Across a flooding polyethylene boat hull stands a wall that holds one end of the keel's backing plate and of two equipment bearers. From the centreline and the hull's inner floor, the backing plate's M8 bolts sit at ±80 mm and 49 high, in sleeves 21 across, each pushing up or down with 938 N; an M4 countersunk screw between them holds a bar on the far side, and the bearers, 40 wide, meet the wall at ±162, with their tops 216 high. The hull's sides rise from ±194 at the floor, lean out 18 degrees above a bilge radius of 99, and stray by 0.8; the wall goes in through an opening of ±274, reaches the deck at 390, must let water and air pass, and is needed 100 times a year.

Because it has to join a polyethylene hull, I rout it from 8 mm polyethylene sheet and weld it in with hot air. On a 21 mm sleeve the bolt load is 938 / (21 x 8) = 5.6 MPa, which this plastic can bear.

The plate is 542 mm wide at most, so it drops through the opening with 3 mm to spare each side. Below about 240 mm height its sides follow the hull, 5 mm inside the nominal outer face; that clears the thickest wall, and the weld fills the gap. The foot is only 4.1 mm inside and stands on the floor that it finds; the thickest floor lifts the plate's top 0.7 mm above the rim, which the deck takes up by bending. Higher up the edges are vertical.

A window of 256 x 256 mm and two 84 mm holes pass water and air, and leave solid plate where the bearers land. Two 25 mm holes near the floor, at ±130, drain the bilge down to 12 mm; the water below that stays. The M4 countersink faces the backing plate, so that its screw lies flush.

CAD program (build123d, mm):

```python
"""Fore bulkhead, drawn lying flat: x runs across the boat from the centreline, y up, with the hull's inner floor at y = 724; the top face looks at the backing plate."""

import functools
import math
from build123d import *

DECK_Z = 1120
DECK_T = 6
RIM_Z = DECK_Z - DECK_T
KEEL_Z = 720  # the flat of the bottom
HULL_WALL = 4
STATIONS = {  # x: half-width at the rim, half-width at the bottom, height of the bottom, bilge radius
    -30: (284, 192, 806, 60), 280: (315, 204, 770, 79), 620: (336, 213, 735, 96), 900: (342, 217, 718, 104), 1150: (339, 212, 715, 106),
    1380: (326, 196, 716, 103), 1650: (291, 157, 722, 88), 1920: (230, 103, 734, 64), 2170: (146, 50, 750, 34), 2356: (46, 13, 765, 12)}
GUNWALE = 52
BULKHEAD_T = 8
WALL_GAP, SEAT_GAP = 1, 0.1  # the sides clear the thickest wall, and the weld fills the gap; the foot stands on the floor that it finds
AFT_STATION = 280
FORE_STATION = 1380
WINDOW_W, WINDOW_Z, LIMBER_D, LIMBER_Y, LIMBER_H = 256, (820, 1076), 25, 130, 24
KEEL_SPACER_D = 21
KEEL_SPACER_L = 8
KEEL_PLATE_Z = KEEL_Z + KEEL_SPACER_L
PLATE_BOLT_HOLES = [(-80, 0), (80, 0)]
KEEL_PLATE_BOLT_Z = 45
SHELF_Z = 915
DOWN = (Align.CENTER, Align.CENTER, Align.MAX)
CLEAR = {3: 3.4, 4: 4.5, 5: 5.5, 6: 6.6, 8: 9, 10: 11}


@functools.cache
def countersunk(d, depth):
    """A clearance hole below z = 0 for an ISO 10642 screw."""
    with BuildPart() as hole:
        Cylinder(CLEAR[d] / 2, depth, align=DOWN)
        with Locations((0, 0, 0.5)):
            Cone(0, 1.12 * d + 0.5, 1.12 * d + 0.5, align=DOWN)
    return hole.part


def hull_section(x, inset=0, plane=None):
    """The hull's cross-section at a station, inset from its outer skin."""
    xs = list(STATIONS)
    before, after = xs[max(xs.index(x) - 1, 0)], xs[min(xs.index(x) + 1, len(xs) - 1)]
    rim, chine, bottom, bilge = STATIONS[x]
    flare = (rim - chine) / (RIM_Z - bottom)
    taper = (sum(STATIONS[after][:2]) - sum(STATIONS[before][:2])) / 2 / (after - before)
    side = inset * math.sqrt(1 + flare ** 2 + taper ** 2)
    low, high = chine - side + flare * inset, rim - side + flare * 20
    with BuildSketch(plane or Plane.YZ.offset(x)) as sketch:
        Polygon((-low, bottom + inset), (low, bottom + inset), (high, RIM_Z + 20), (-high, RIM_Z + 20), align=None)
        fillet(sketch.vertices().group_by(Axis.Y)[0], bilge - inset)
    return sketch.sketch


def shifted(origin, places, turn=0):
    return [tuple(Vector(*origin) + Vector(x, y).rotate(Axis.Z, turn))[:2] for x, y in places]


BAR_SCREW_AT = (0, KEEL_PLATE_Z + KEEL_PLATE_BOLT_Z)
station = FORE_STATION

half = STATIONS[station][0] - GUNWALE - 3
bottom = max(STATIONS[station][2], KEEL_Z) + HULL_WALL + SEAT_GAP
drop = max(STATIONS[station][2] + HULL_WALL + WALL_GAP - bottom, 0)  # it stands on the hull's bottom
windows = [(WINDOW_Z[0], SHELF_Z - 30), (SHELF_Z + 25, WINDOW_Z[1])] if station == AFT_STATION else [WINDOW_Z]
with BuildPart() as plate:
    with BuildSketch():
        add(Pos(0, -drop) * hull_section(station, HULL_WALL + WALL_GAP, Plane.XY))
        with Locations((0, bottom)):
            Rectangle(2 * half, RIM_Z - bottom, align=(Align.CENTER, Align.MIN), mode=Mode.INTERSECT)
        for low, high in windows:
            with Locations((0, (low + high) / 2)):
                RectangleRounded(WINDOW_W, high - low, 10, mode=Mode.SUBTRACT)
        for side in (1, -1):
            with Locations((side * (half - 62), 1025)):
                Circle(42, mode=Mode.SUBTRACT)
            with Locations((side * LIMBER_Y, bottom + LIMBER_H)):  # drains the bilge
                Circle(LIMBER_D / 2, mode=Mode.SUBTRACT)
    extrude(amount=BULKHEAD_T)
    if station != AFT_STATION:
        with Locations(*shifted(BAR_SCREW_AT, PLATE_BOLT_HOLES)):
            Hole(KEEL_SPACER_D / 2 + 0.1)
        with Locations((*BAR_SCREW_AT, BULKHEAD_T)):
            add(countersunk(4, BULKHEAD_T), mode=Mode.SUBTRACT)

result = plate.part
```
